The hub carries a wiping disc of a window cleaning robot, turns it, and lets suction air through. Frame: the disc's axis, z above the glass, mm.

- Spindle: a 9 mm square from z = 9.6 to 20.5, its corners turned to 11.8 across, hollow (6.2 bore) up to a web at z = 18.5. A 2.9 × 13 screw comes down through the web, its head at z = 21.
- The socket passes a 19 mm hole in the chassis, z = 17 to 19.
- Outer ring: carries the hub on a ledge at z = 7.6, between radii of 47 and 52.2. Its six snaps, at every 60°, hook in to a radius of 51.5 at z = 14. Each stands in a slot 10.4 wide, open for drive.
- Felt ring on the chassis: 63 to 75 across, z = 14 to 17; the hub seals on it as it turns.
- Torque 2 N m both ways, without play. Thrust 62 N.
- Air passage: at least 1,500 mm².
- Water everywhere; 200,000 a year.

Torque both ways without play asks for a pressed or a glued joint. The socket is 9.06 mm wide at its floor and opens by 0.5° a side, so the 9 mm square slides freely down to it. The turned corners leave flats 7.6 mm wide, so at 2 N m their edges press on the walls with about 2,000 / (4 × 3.8² × 10 / 3) = 10 MPa, which PC-ABS can hold. A press would be too hard: a sure grip, 0.18 mm on 9, would stretch the walls by 2% for good at the floor, and wet PC-ABS should bear no more than about 0.5%, or it cracks in time. A grip of 0.5% would be 0.045 mm, and moulding and milling scatter by as much, so a lighter press would leave some hubs loose. So the square is glued in with 0.03 ml of two-part epoxy. This fills the gap of 0.03 to 0.12 mm a side, passes on the 10 MPa and leaves the walls unstretched; the screw holds the hub while it sets. The screw only keeps the hub on. It bites into a boss that stands up inside the hollow spindle, where there is length for the thread.

Twelve spokes, up to 1.6 mm thick, join middle and rim across a ring of windows between radii of 21 and 33 mm. About 1,800 mm² stays open.

Just outside the windows a lip rises to z = 14.6 and presses 0.6 mm into the felt. The rim, 51.9 mm in radius, sits on the outer ring's ledge under its hooks. Twelve lugs stand in the slots beside the snaps and drive the ring. They clear the slots' sides by about 0.2 mm, which alone would give the ring 0.2° of play each way; to take it out, each lug has a thin upright rib, 0.3 mm high, on its side away from the snap, which crushes by about 0.1 mm as the ring is pushed on. At 2 N m six of these ribs bear 2,000 / (52 × 6) = 6 N each, which a crest 0.3 mm wide holds at about 20 MPa on the 1 mm of its length that meets the slot's side; above z = 11.3 the slot is wider and the crest stands free. The crests yield at about 50 MPa, or 15 N each, so at a friction of 0.3 all twelve add up to 15 × 0.3 × 12 = 54 N to the force that pushes the ring on or pulls it off; the ring's designer is asked to allow for this. Moulding forms all this in one piece, with 0.8 mm radii at the feet of the lip, the rim and the cone's edge. The socket's outer foot and the spokes' ends at the windows carry the torque, which sharp corners would concentrate, so they have 0.5 mm radii.

The part in FreeCAD (millimetres):

```python
"""Disc hub."""

from math import radians, sin, tan
import FreeCAD as App
import Part
from FreeCAD import Vector

DRAFT = 0.7
ROOT_R = 0.8  # at the feet of the turned walls
FOOT_R = 0.5  # at the socket's foot and the spokes' ends
SLOPE = tan(radians(DRAFT))
BELLY_Z = 17
PILOT = 2.3
SPOKES = 12
SNAPS = 6
RING_BORE_R, LEDGE_Z = 47, 7.6
HUB_R, HUB_TOP_Z, HUB_FACE_Z = 51.9, 13.6, 7.5
WINDOW_R, WINDOW_Z = (21, 33), 11.2
SNAP_W = 6
SNAP_SLOT = 2.2
SEAL_T = 3
SEAL_SQUEEZE = 0.6
SPINDLE_Z = 9.6
SQUARE = 9
SQUARE_L = 10.9
SQUARE_GAP = 0.06  # room for the glue at the socket's floor, both sides together
SPINDLE_BORE_D = 6.2
SPINDLE_WEB_Z = 18.5

ORIGIN, UP = Vector(0, 0, 0), Vector(0, 0, 1)


def outline(corners):
    """A closed wire through (point, rounding) corners."""
    ends, arcs = [], []
    for i, (corner, rounding) in enumerate(corners):
        if not rounding:
            ends.append((corner, corner))
            arcs.append(None)
            continue
        before = (corners[i - 1][0] - corner).normalize()
        after = (corners[(i + 1) % len(corners)][0] - corner).normalize()
        half = before.getAngle(after) / 2
        start = corner + before * (rounding / tan(half))
        end = corner + after * (rounding / tan(half))
        middle = corner + (before + after).normalize() * (rounding / sin(half) - rounding)
        ends.append((start, end))
        arcs.append(Part.Arc(start, middle, end).toShape())
    edges = []
    for i, arc in enumerate(arcs):
        edges.append(Part.LineSegment(ends[i - 1][1], ends[i][0]).toShape())
        if arc:
            edges.append(arc)
    return Part.Wire(edges)


def turned(*corners):
    """A solid of revolution about z through (radius, z) corners; a third size rounds a corner."""
    section = Part.Face(outline([(Vector(c[0], 0, c[1]), c[2] if len(c) == 3 else 0) for c in corners]))
    return section.revolve(ORIGIN, UP, 360)


def prism(points, direction):
    """A polygon extruded along a direction."""
    return Part.Face(Part.makePolygon(points + points[:1])).extrude(direction)


def around(shape, count, start=0):
    """Copies of a shape, evenly spaced about z."""
    return [shape.rotated(ORIGIN, UP, start + k * 360 / count) for k in range(count)]


def pin(at, z0, z1, d):
    return Part.makeCylinder(d / 2, abs(z1 - z0), Vector(at[0], at[1], min(z0, z1)))


def post(at, root, tip, d):
    """A drafted round post or core pin, d across at its tip."""
    big, small = d / 2 + SLOPE * abs(tip - root), d / 2
    return Part.makeCone(*((big, small) if tip > root else (small, big)), abs(tip - root), Vector(at[0], at[1], min(root, tip)))


def pilot(at, mouth, bottom, d=PILOT):
    """The cored hole for a thread-forming screw, d across at its mouth."""
    return post(at, mouth, bottom, d - 2 * SLOPE * abs(bottom - mouth))


def rise(length, width, root, tip, rounding=0, draft=DRAFT):
    """A rectangle at height root, drafted toward tip."""
    wires = []
    for z in (root, tip):
        inset = tan(radians(draft)) * abs(z - root)
        x, y = length / 2 - inset, width / 2 - inset
        r = rounding - inset if rounding else 0
        wires.append(outline([(Vector(sx * x, sy * y, z), r) for sx, sy in ((-1, -1), (1, -1), (1, 1), (-1, 1))]))
    return Part.makeLoft(wires, True, True)


def fin(corners, root, t, draft=DRAFT):
    """A radial rib along x through (radius, z) corners, t thick at height root and drafted away from it."""
    side = prism([Vector(r, -t, z) for r, z in corners], Vector(0, 2 * t, 0))
    heights = sorted({root, min(z for _, z in corners), max(z for _, z in corners)})
    flank = [(t / 2 - tan(radians(draft)) * abs(z - root), z) for z in heights]
    flank = [(flank[0][0], heights[0] - 0.5), *flank, (flank[-1][0], heights[-1] + 0.5)]
    return side.common(prism([Vector(0, y, z) for y, z in flank] + [Vector(0, -y, z) for y, z in flank[::-1]], Vector(100, 0, 0)))


SEAL_LIP_Z = BELLY_Z - SEAL_T + SEAL_SQUEEZE

inner, outer = WINDOW_R
# The cone in the middle, and outside the air windows the dish with its sealing lip and rim
cone = turned((0, HUB_FACE_Z), (8, HUB_FACE_Z), (inner - 0.1, 9.9), (inner, WINDOW_Z), (inner - 0.2, 13), (0, 13))
# The hollow's seam lies under one of the socket's ribs
hollow = turned((0, 9.4), (9, 9.4), (inner - 1.6, 11.4, ROOT_R), (inner - 1.4, 14.6), (0, 14.6))
cone = cone.cut(hollow.rotated(ORIGIN, UP, 45))
dish = turned((outer + 0.1, 10.1), (RING_BORE_R - 0.5, 6.2), (RING_BORE_R - 0.3, LEDGE_Z, 0.3), (HUB_R - 0.4, LEDGE_Z), (HUB_R - 0.08, LEDGE_Z + 0.5), (HUB_R, HUB_TOP_Z),
              (HUB_R - 1.5, HUB_TOP_Z), (HUB_R - 1.6, 9.3, ROOT_R), (45, 9.3), (44.6, 8.5, ROOT_R / 2), (outer + 1.7, 11.4, ROOT_R), (outer + 1.5, SEAL_LIP_Z), (outer + 0.1, SEAL_LIP_Z), (outer, WINDOW_Z))
spoke = fin([(7.6, 8.4), (7.6, 7.6), (19, 2.2), (37, 1.8), (37.8, 0.6), (45.6, 0.6), (46.3, 1.4), (46.4, 7), (outer + 0.8, WINDOW_Z), (outer + 0.8, 12.6), (inner - 0.8, 12.6), (inner - 0.8, 10.6)], WINDOW_Z, 1.6)

# A frame round the air windows, whose round corners are the radii at the spokes' ends
bar = Part.makeBox(outer - inner + 2, 1.64, 3, Vector(inner - 1, -0.82, 10))
openings = pin((0, 0), 10, 13, 2 * (outer - 0.02)).cut([pin((0, 0), 10, 13, 2 * (inner + 0.02)), *around(bar, SPOKES)])
windows = [w.makeFillet(FOOT_R, [e for e in w.Edges if e.BoundBox.ZLength > 1]) for w in openings.Solids]
frame = pin((0, 0), 10.2, 12.6, 2 * (outer + 0.5)).cut([pin((0, 0), 10, 13, 2 * (inner - 0.5)), *windows])
hub = cone.fuse([dish, *around(spoke, SPOKES), frame]).removeSplitter()

# The spindle's square is glued into this socket with epoxy, down on its floor, and the screw's boss stands up inside the spindle
mouth, side = SPINDLE_Z + SQUARE_L - 0.3, SQUARE + SQUARE_GAP
hub = hub.fuse(rise(SQUARE + 4.2, SQUARE + 4.2, 9, mouth, 2.6)).removeSplitter()
foot = [e for e in hub.Edges if e.BoundBox.ZLength < 0.01 and abs(e.CenterOfMass.z - 9.4) < 0.01 and e.Length < 10]
hub = hub.makeFillet(FOOT_R, foot)
hub = hub.fuse(around(fin([(6.6, 8.8), (inner - 1, 10.8), (inner - 1, 12.4), (6.6, 16)], 8.8, 1.3), 4, 45))
hub = hub.cut(rise(side, side, SPINDLE_Z, SPINDLE_Z + SQUARE_L, 0.6, -0.5)).removeSplitter()
rim = [e for e in hub.Edges if abs(e.CenterOfMass.z - mouth) < 0.01 and max(abs(e.CenterOfMass.x), abs(e.CenterOfMass.y)) < 5]
hub = hub.makeChamfer(0.5, rim)
hub = hub.fuse(post((0, 0), SPINDLE_Z, SPINDLE_WEB_Z, SPINDLE_BORE_D - 0.7))
hub = hub.cut([pilot((0, 0), SPINDLE_WEB_Z, HUB_FACE_Z + 1, PILOT + 0.1), pin((0, 0), HUB_FACE_Z, HUB_FACE_Z + 1, PILOT)])
hub = hub.cut(around(pin((6.5, 0), HUB_FACE_Z, HUB_FACE_Z + 1, 1.2), 4, 45))

# Lugs that drive the ring through the slots beside its snaps
lug = rise(2.4, 1.4, HUB_TOP_Z, 9.6)
lugs = []
for s in (1, -1):
    lugs += around(lug.translated(Vector(HUB_R + 0.3, s * (SNAP_W / 2 + SNAP_SLOT - 0.85), 0)), SNAPS)
hub = hub.fuse(lugs).removeSplitter()

# On each lug a thin rib, which the slot's side crushes by 0.1 as the ring is pushed on, takes out the play
slot = SNAP_W / 2 + SNAP_SLOT
crush_rib = fin([(slot - 0.4, 9.7), (slot - 0.1, 9.7), (slot + 0.1, 10.2), (slot + 0.14, HUB_TOP_Z), (slot - 0.4, HUB_TOP_Z)], HUB_TOP_Z, 0.4)
crush_ribs = []
for s in (1, -1):
    crush_ribs += around(crush_rib.rotated(ORIGIN, UP, s * 90).translated(Vector(HUB_R + 0.8, 0, 0)), SNAPS)
hub = hub.fuse(crush_ribs)

result = hub.removeSplitter()
Part.show(result)
```
